Casing for an electric valve drive, outdoors, 300 a year. Datum: the vertical output axis at worm height; x along the worm, y towards it.

- Output: bearing 80 × 16 from z −49, seal 72 × 8 below. Thrust base at z −58, four M8 and two 6 mm dowels on 104.
- Worm: y 65.2, bearings 52 across. It floats between springs from x −77.4 to a cap at x 115 (spigot 57, four M6 on 70).
- Motor: face x −115, centre y 99.2, z 15.8; spigot 126, four M8 on 146. Its leads come out at y 20, z 0.
- Wheel, 107 across, and its clutch go in from above; cover at z 76.
- Lever: 16 mm shaft from the back, x 16, z 37, seal 30 × 7. Its fork also turns on a 12 mm pin on the same axis, pressed into the wall between oil and switches.
- Switch plate 134 × 136 at the front. Two 24 mm journals, 24 long, drive it at x 44, z −22 and x 76, z −5.
- Contactors on a 60 mm wide bracket, from the left at y −76, z −12.
- Supply cable: M40 gland from the right.

Oil, 0.4 l, must stay off the switches. Worm thrust is 4.6 kN, output torque 200 N m.

Many axes must stay true to each other and oil must stay apart from wiring, so I make one casting with separate rooms. Cast iron is stiff, cheap and bores well. It is sand cast, parted at z = 0 with 1.5° of draft, and the rooms are cored.

The gear room is an oblong of 55 mm radius, stretched 34 mm in x, and open at the top for wheel and clutch. Its wall is 13 mm at the cover joint. The floor, 24 mm thick, takes the output bearing from above and the seal from below.

The switch room is round, 190 across, and opens to the front. A 29 mm wall parts it from the oil, enough for the two 24 mm long journals. The contactors get a 112 mm room on the left.

The worm's 52 mm bore runs from the cap's side to x −77.4, so both bearings share one cut. From the motor's side an M56 × 1.5 thread takes a ring that closes it and holds the springs. Bores for seals have lead-ins.

CAD program (FreeCAD, mm):

```python
"""Gear housing."""

import FreeCAD as App
import Part
from FreeCAD import Vector
from math import acos, asin, cos, degrees, radians, sin, sqrt, tan

DRAFT = 1.5
EDGE_BREAK = 0.5  # round the machined faces of the castings
BASE_CIRCLE = 104
FOOT, FLOOR, TOP, CASE_R, ROOM_R, CASE_RUN = -58, -34, 76, 68, 55, 34
MODULE = 2.5
WHEEL_TEETH = 40
HELIX = 4.8
WORM_D = 30
SPUR_MODULE = 1.5
PINION_TEETH = 20
GEAR_TEETH = 30
BEARING_X = (-57, 90)
BEARING_D = 52
BEARING_W = 15
PACK_L = 17.4
PACK_SEAT_T = 3
MOTOR_X = -115
MOTOR_FLANGE = 162
MOTOR_RISE = 25
MOTOR_SPIGOT, MOTOR_CIRCLE, GEAR_ROOM_X, LEADS_Y, LEADS_ANGLE = 126, 146, -85, 20, -45
LEADS_SPOT = 15, 8  # across and deep: a spot face square to the slanted hole for the leads
ABUTMENT_THREAD = 56
ABUTMENT_NOSE = 2.3
CAP_X = 115
CAP_D = 84
CAP_CIRCLE = 70
CAP_BORE = 57
CAP_NOSE = -5.5
SUMP_X, SUMP_Z, PLUG_LAND = 100.5, (-27, -3), 22  # oil drain and level plugs
LOW_BEARING_Z = -49
FORK_ARM = 18
FORK_Z = 29
FORK_FRONT = -42.5
FORK_BACK = 37
TRUNNION_D = 12
LEVER_D = 16
LEVER_Z = 37
LEVER_BOSS_Y = 104
LEVER_PLAY = 0.2
LEVER_SEAL_D = 30
STARTER_Y = -76
STARTER_Z = -12
STARTER_X = -105
STARTER_D = 124
STARTER_EAR = 71
STARTER_ROOM = 112
STARTER_FLOOR = -64
SHELF_Z = -34
DRUM_D, DRUM_ROOM, DRUM_BACK, DRUM_FLOOR, DRUM_Y, DRUM_FLANGE, DRUM_CIRCLE = 208, 190, -74, -84, -142, 224, 226
ENTRY_X, ENTRY_Y, ENTRY_D = 186, -108, 54
COUNTER_Z, COUNTER_WORM_D, COUNTER_TEETH, DIAL_TEETH = -22, 70, 18, 66  # module 1
TORQUE_X, CRANK, JOURNAL_D, JOURNAL_L, STEP_D, PIVOT_D, PIVOT_DEPTH = 76, 5, 24, 24, 21, 8, 10
STANDOFFS = [(30, 50), (38, -48), (-58, 20)]
WHEEL_D = MODULE * WHEEL_TEETH / cos(radians(HELIX))
WORM_Y = (WHEEL_D + WORM_D) / 2
SPUR_CENTRES = SPUR_MODULE * (PINION_TEETH + GEAR_TEETH) / 2
MOTOR_Y, MOTOR_Z = WORM_Y + SPUR_CENTRES * cos(radians(MOTOR_RISE)), SPUR_CENTRES * sin(radians(MOTOR_RISE))
DRUM_X, DIAL_Z = (COUNTER_WORM_D + COUNTER_TEETH) / 2, COUNTER_Z + (COUNTER_TEETH + DIAL_TEETH) / 2
PACK_X = BEARING_X[0] - PACK_SEAT_T, BEARING_X[1] + BEARING_W + PACK_SEAT_T
FORK_TILT = degrees(asin((LEVER_Z - FORK_Z) / FORK_ARM))
LEVER_X = FORK_ARM * cos(radians(FORK_TILT))
PITCH = {2.5: 0.45, 3: 0.5, 4: 0.7, 5: 0.8, 6: 1, 8: 1.25, 12: 1.75, 14: 1.5, 40: 1.5, 56: 1.5}
SLOPE = tan(radians(DRAFT))
PRESS = 0.015


def pos(x=0, y=0, z=0):
    return App.Placement(Vector(x, y, z), App.Rotation())


def frame(origin, x_dir, z_dir):
    return App.Placement(origin, App.Rotation(x_dir, z_dir.cross(x_dir), z_dir, "ZXY"))


def right(x=0, y=0, z=0):
    return frame(Vector(x, y, z), Vector(0, 1, 0), Vector(1, 0, 0))


def left(x=0, y=0, z=0):
    return frame(Vector(x, y, z), Vector(0, -1, 0), Vector(-1, 0, 0))


def front(x=0, y=0, z=0):
    return frame(Vector(x, y, z), Vector(1, 0, 0), Vector(0, -1, 0))


def back(x=0, y=0, z=0):
    return frame(Vector(x, y, z), Vector(1, 0, 0), Vector(0, 1, 0))


def under(x=0, y=0, z=0):
    return App.Placement(Vector(x, y, z), App.Rotation(Vector(1, 0, 0), 180))


def polar(r, angle):
    return r * cos(radians(angle)), r * sin(radians(angle))


def circle_of(d, n, start=0):
    return [polar(d / 2, start + 360 * k / n) for k in range(n)]


def corners(x, y):
    return [(x, y), (-x, y), (-x, -y), (x, -y)]


def path(pieces):
    """A wire in XY of lines, given by two points, and arcs, given by three."""
    edges = []
    for piece in pieces:
        points = [Vector(*p) for p in piece]
        curve = Part.Arc(*points) if len(points) == 3 else Part.LineSegment(*points)
        edges.append(curve.toShape())
    return Part.Wire(edges)


def rounded(points):
    """A closed wire in XY with straight sides and corners (x, y, corner radius)."""
    turns = []
    for i, (x, y, r) in enumerate(points):
        corner = Vector(x, y, 0)
        before, after = points[i - 1], points[(i + 1) % len(points)]
        u = (Vector(before[0], before[1], 0) - corner).normalize()
        v = (Vector(after[0], after[1], 0) - corner).normalize()
        half = u.getAngle(v) / 2
        middle = corner + (u + v).normalize() * (r / sin(half) - r)
        turns.append((corner + u * (r / tan(half)), middle, corner + v * (r / tan(half))))
    pieces = []
    for i, turn in enumerate(turns):
        if points[i][2]:
            pieces.append(turn)
        pieces.append((turn[2], turns[(i + 1) % len(turns)][0]))
    return path(pieces)


def bore(place, d, depth, points=((0, 0),)):
    hole = Part.makeCylinder(d / 2, depth, Vector(0, 0, -depth))
    return [hole.transformed((place * pos(*p)).toMatrix()) for p in points]


def led_in(place, d, depth):
    """A bore with a lead-in for a seal or bearing."""
    cone = Part.makeCone(d / 2, d / 2 + 1, 1, Vector(0, 0, -1))
    return bore(place, d, depth) + [cone.transformed(place.toMatrix())]


def tapped(place, d, depth, points=((0, 0),)):
    return bore(place, d, depth, points) + bore(place, d - PITCH[d], depth + 3 * PITCH[d], points)


def spot_face(place, d, height):
    """The round space in front of a machined face."""
    return [Part.makeCylinder(d / 2, height).transformed(place.toMatrix())]


def break_rims(piece, *places):
    """Chamfers the open outline of the machined face at each place."""
    for place in places:
        normal = place.Rotation.multVec(Vector(0, 0, 1))
        flats = [f for f in piece.Faces if isinstance(f.Surface, Part.Plane)
                 and f.Surface.Axis.cross(normal).Length < 1e-5
                 and abs((f.CenterOfMass - place.Base).dot(normal)) < 1e-4]
        face = max(flats, key=lambda f: f.Area)
        rim = [e for e in face.OuterWire.Edges if not piece.isInside(e.discretize(3)[1] + normal, 1e-4, True)]
        piece = piece.makeChamfer(EDGE_BREAK, rim)
    return piece


def drafted(x, y, r):
    """An oblong of half sizes x and y, widest at the parting y = 0, with corners r."""
    end = x - y * SLOPE
    return Part.Face(rounded([(x, 0, 0), (end, y, r), (-end, y, r), (-x, 0, 0), (-end, -y, r), (end, -y, r)]))


def eared(d, reach, ear_d):
    """A disc with an ear at each end of x, joined by tangents."""
    angle = degrees(acos((d - ear_d) / 2 / reach))
    (x0, y0), (x1, y1) = polar(d / 2, angle), polar(ear_d / 2, angle)
    x1, tip = reach + x1, reach + ear_d / 2
    return Part.Face(path([
        ((x0, y0), (0, d / 2), (-x0, y0)),
        ((-x0, y0), (-x1, y1)),
        ((-x1, y1), (-tip, 0), (-x1, -y1)),
        ((-x1, -y1), (-x0, -y0)),
        ((-x0, -y0), (0, -d / 2), (x0, -y0)),
        ((x0, -y0), (x1, -y1)),
        ((x1, -y1), (tip, 0), (x1, y1)),
        ((x1, y1), (x0, y0)),
    ]))


BASE_DOWELS = circle_of(BASE_CIRCLE, 2)
RIM_R = (CASE_R + ROOM_R) / 2 - 0.5
TOP_SCREWS = [polar(RIM_R, a) for a in (105, 180, 255)] + [(CASE_RUN + x, y) for x, y in (polar(RIM_R, a) for a in (-75, 0, 75))]
TOP_DOWELS = [(CASE_RUN / 2, s * RIM_R) for s in (-1, 1)]
MOTOR, CAP = left(MOTOR_X, MOTOR_Y, MOTOR_Z), right(CAP_X, WORM_Y)
STARTER, SHELF = left(STARTER_X, STARTER_Y, STARTER_Z), left(STARTER_FLOOR, STARTER_Y, STARTER_Z + SHELF_Z)
DRUM, DECK = front(DRUM_X, DRUM_Y), front(DRUM_X, DRUM_FLOOR)
LEADS = App.Placement(Vector(MOTOR_X, LEADS_Y, 0), App.Rotation(Vector(0, 0, 1), LEADS_ANGLE)) * left()
COUNTER_AT, DIAL_AT, TORQUE_AT = (0, COUNTER_Z), (0, DIAL_Z), (TORQUE_X - DRUM_X, -CRANK)
SHAFT_WAYS = [(COUNTER_AT, 40), (TORQUE_AT, WORM_Y - DRUM_FLOOR)]
SHELF_SCREWS, STARTER_SCREWS = [(-14, 21), (14, 21)], [(0, STARTER_EAR), (0, -STARTER_EAR)]
EARTHS = [DECK * pos(-76, -30), left(STARTER_FLOOR, STARTER_Y - 4, STARTER_Z + 42)]  # of the supply, and of the motor
ENTRY, LEVER_BOSS, TRUNNION = right(ENTRY_X, ENTRY_Y), back(LEVER_X, LEVER_BOSS_Y, LEVER_Z), front(LEVER_X, DRUM_FLOOR, LEVER_Z)
SUMP_PORTS = [right(SUMP_X, 0, z) for z in SUMP_Z]
FACED = [(pos(CASE_RUN / 2, 0, TOP), 190, 2 * CASE_R + 2), (MOTOR, 270, 180), (CAP, 96, 96),
         (STARTER, STARTER_D + 12, 170), (DRUM, 240, 240), (ENTRY, 60, 60), (LEVER_BOSS * pos(0, -10), 52, 64)]  # joint faces: place, width, height
WORM_MOUTH, ABUTMENT_X, ABUTMENT_CORE = left(MOTOR_X, WORM_Y), PACK_X[0] - PACK_L, ABUTMENT_THREAD - PITCH[ABUTMENT_THREAD]


def oblong(r, z):
    wire = path([
        ((0, r), (-r, 0), (0, -r)),
        ((0, -r), (CASE_RUN, -r)),
        ((CASE_RUN, -r), (CASE_RUN + r, 0), (CASE_RUN, r)),
        ((CASE_RUN, r), (0, r)),
    ])
    return wire.translated(Vector(0, 0, z))


def block(width, depth, r, height):
    """A block about z with round corners, widest at z = 0."""
    sections = []
    for z in 0, height:
        inset = abs(z) * SLOPE
        section = rounded([(x, y, r - inset) for x, y in corners(width / 2 - inset, depth / 2 - inset)])
        sections.append(section.translated(Vector(0, 0, z)))
    return Part.makeLoft(sections, True, True)


def boss(d, height=0):
    """A round boss at that height, with skirts that meet the parting."""
    r = d / 2
    if not height:
        return Part.Face(Part.Wire([Part.Circle(Vector(0, 0, 0), Vector(0, 0, 1), r).toShape()]))
    side = 1 if height > 0 else -1
    wide, (x, y) = r + 0.1 + abs(height) * SLOPE, polar(r - 0.1, 25)

    def leave(u, v):
        """Where the line from (u, v) to the foot of the skirt leaves the circle."""
        du, dv = wide - u, -v
        a = du ** 2 + dv ** 2
        b = u * du + (v - height) * dv
        c = u ** 2 + (v - height) ** 2 - r ** 2
        t = (-b + sqrt(b ** 2 - a * c)) / a
        return u + t * du, v + t * dv

    x0, y0 = leave(r - 0.1, height)
    pieces = [((x0, y0), (0, height + side * r), (-x0, y0)), ((-x0, y0), (-wide, 0))]
    if abs(height) < y:
        x1, y1 = leave(x, height - side * y)
        pieces += [((-wide, 0), (-x1, y1)), ((-x1, y1), (0, height - side * r), (x1, y1)), ((x1, y1), (wide, 0))]
    else:
        pieces += [((-wide, 0), (wide, 0))]
    pieces += [((wide, 0), (x0, y0))]
    return Part.Face(path(pieces))


def lump(outline, place, start, end):
    """An outline run along a level axis; its ends lean in from the parting z = 0."""
    solid = outline.translated(Vector(0, 0, start - 1)).extrude(Vector(0, 0, end - start + 2))
    y = DRUM_FLANGE / 2 + 5
    lean = y * SLOPE
    side = [(0, end), (y, end - lean), (y, start + lean), (0, start), (-y, start + lean), (-y, end - lean), (0, end)]
    ends = Part.Face(Part.makePolygon([Vector(-DRUM_FLANGE, v, w) for v, w in side]))
    solid = solid.common(ends.extrude(Vector(2 * DRUM_FLANGE, 0, 0)))
    return solid.transformed(place.toMatrix())


def housing_casting():
    """The outside as cast, with stock on the joint faces."""
    parts = []
    for h in TOP + 3, FOOT - 3:
        parts.append(Part.makeLoft([oblong(CASE_R + 2, 0), oblong(CASE_R + 2 - abs(h) * SLOPE, h)], True, True))
        parts.append(block(156, 52, 6, h * 0.9).translated(Vector(14, DRUM_BACK + 20, 0)))
    starter_flange = eared(STARTER_D + 8, STARTER_EAR, 16).rotated(Vector(0, 0, 0), Vector(0, 0, 1), 90)
    parts += [
        lump(boss(BEARING_D + 22), right(0, WORM_Y), GEAR_ROOM_X, CAP_X - 10),
        lump(boss(CAP_D + 2), right(0, WORM_Y), CAP_X - 24, CAP_X + 4),
        lump(boss(MOTOR_FLANGE, MOTOR_Z), right(0, MOTOR_Y), MOTOR_X - 5, GEAR_ROOM_X + 12),
        lump(drafted(36, 19, 8), right(0, LEADS_Y - 10), MOTOR_X - 5, -ROOM_R),
        lump(boss(STARTER_D + 4, STARTER_Z), right(0, STARTER_Y), STARTER_X, STARTER_FLOOR + 12),
        lump(boss(STARTER_D + 9, STARTER_Z), right(0, STARTER_Y), STARTER_X - 5, STARTER_X + 14),
        lump(starter_flange.translated(Vector(0, STARTER_Z, 0)), right(0, STARTER_Y), STARTER_X - 5, STARTER_X + 14),
        lump(boss(DRUM_D), front(DRUM_X), -DRUM_BACK - 2, -DRUM_Y),
        lump(drafted(DRUM_FLANGE / 2 + 0.5, DRUM_FLANGE / 2, 84), front(DRUM_X), -DRUM_Y - 15, 5 - DRUM_Y),
        lump(boss(ENTRY_D), right(0, ENTRY_Y), DRUM_X, ENTRY_X + 4),
        lump(boss(LEVER_SEAL_D + 12, LEVER_Z), front(LEVER_X), -LEVER_BOSS_Y - 4, 0),
    ]
    return parts[0].multiFuse(parts[1:]).removeSplitter()


def housing_rooms():
    """The cored rooms for the gears and the switches."""
    room = Part.Face(oblong(ROOM_R, FLOOR)).extrude(Vector(0, 0, TOP + 40 - FLOOR))
    room = room.makeFillet(3, [e for e in room.Edges if e.BoundBox.ZMax < FLOOR + 1])
    lug = block(44, 40, 6, 45)  # lug that carries the torque shaft beside its crank
    room = room.cut(lug.translated(Vector(TORQUE_X + 4, 38, FLOOR)))
    drum = Part.makeCylinder(DRUM_ROOM / 2, 107.5, Vector(0, 0, 2.5))
    drum = drum.makeFillet(3, [e for e in drum.Edges if e.BoundBox.ZMax < 3])
    return [room, drum.transformed(DECK.toMatrix())]


housing = housing_casting().cut(housing_rooms())
for face, width, height in FACED:
    stock = Part.makeBox(width, height, 26, Vector(-width / 2, -height / 2, 0))
    housing = housing.cut(stock.transformed(face.toMatrix()))
housing = break_rims(housing, *[face for face, _, _ in FACED])

top = pos(0, 0, TOP)
housing = housing.cut(tapped(top, 6, 12, TOP_SCREWS) + bore(top, 6 - PRESS, 10, TOP_DOWELS))
housing = housing.cut(led_in(pos(0, 0, FLOOR), 80, FLOOR - LOW_BEARING_Z))

foot = under(z=FOOT)
housing = housing.cut(led_in(foot, 72, FLOOR - FOOT))
housing = housing.cut(spot_face(foot, 2 * (CASE_R + 1), 26))
housing = housing.cut(tapped(foot, 8, 16, circle_of(BASE_CIRCLE, 4, 45)) + bore(foot, 6 - PRESS, 12, BASE_DOWELS))
housing = break_rims(housing, foot)

housing = housing.cut(bore(MOTOR, MOTOR_SPIGOT, GEAR_ROOM_X - MOTOR_X))
housing = housing.cut(tapped(MOTOR, 8, 16, circle_of(MOTOR_CIRCLE, 4, 45)))

leads = LEADS * pos(0, 0, 10)
housing = housing.cut(bore(leads, LEADS_SPOT[0], 10 + LEADS_SPOT[1]) + bore(leads, 12, 76))

housing = housing.cut(bore(WORM_MOUTH, ABUTMENT_THREAD + 1, GEAR_ROOM_X - MOTOR_X))
housing = housing.cut(bore(WORM_MOUTH, ABUTMENT_THREAD, ABUTMENT_X - ABUTMENT_NOSE - MOTOR_X))
housing = housing.cut(bore(WORM_MOUTH, ABUTMENT_CORE, ABUTMENT_X - MOTOR_X))

housing = housing.cut(led_in(CAP, CAP_BORE, 0.5 - CAP_NOSE))
housing = housing.cut(bore(CAP, BEARING_D, CAP_X - ABUTMENT_X))
housing = housing.cut(tapped(CAP, 6, 12, circle_of(CAP_CIRCLE, 4, 45)))

housing = housing.cut(bore(STARTER, STARTER_ROOM, STARTER_FLOOR - STARTER_X))
housing = housing.cut(bore(STARTER, 6, 16, STARTER_SCREWS))
housing = housing.cut(tapped(SHELF, 4, 8, SHELF_SCREWS))
for earth in EARTHS:
    housing = housing.cut(tapped(earth, 4, 8))

housing = housing.cut(bore(left(STARTER_FLOOR, ENTRY_Y), 32, 20))
housing = housing.cut(bore(ENTRY, 40, 14) + bore(ENTRY, 38.5, 62))

housing = housing.cut(led_in(LEVER_BOSS, LEVER_SEAL_D, 7))
housing = housing.cut(bore(LEVER_BOSS, LEVER_D + LEVER_PLAY, LEVER_BOSS_Y - FORK_BACK))
housing = housing.cut(bore(TRUNNION, TRUNNION_D - PRESS, FORK_FRONT - DRUM_FLOOR))

for port in SUMP_PORTS:
    housing = housing.cut(spot_face(port, PLUG_LAND, 4))
    housing = housing.cut(bore(port, 14, 16))

housing = housing.cut(bore(DRUM, 6, 16, circle_of(DRUM_CIRCLE, 4, 45)))

housing = housing.cut(spot_face(DECK, DRUM_ROOM - 8, 5))
for at, depth in SHAFT_WAYS:
    way = DECK * pos(*at)
    housing = housing.cut(led_in(way, JOURNAL_D, JOURNAL_L))
    housing = housing.cut(bore(way, STEP_D, depth))
housing = housing.cut(bore(DECK, PIVOT_D, PIVOT_DEPTH, [DIAL_AT]))
housing = housing.cut(tapped(DECK, 5, 9, STANDOFFS))

result = housing.removeSplitter()
Part.show(result)
```
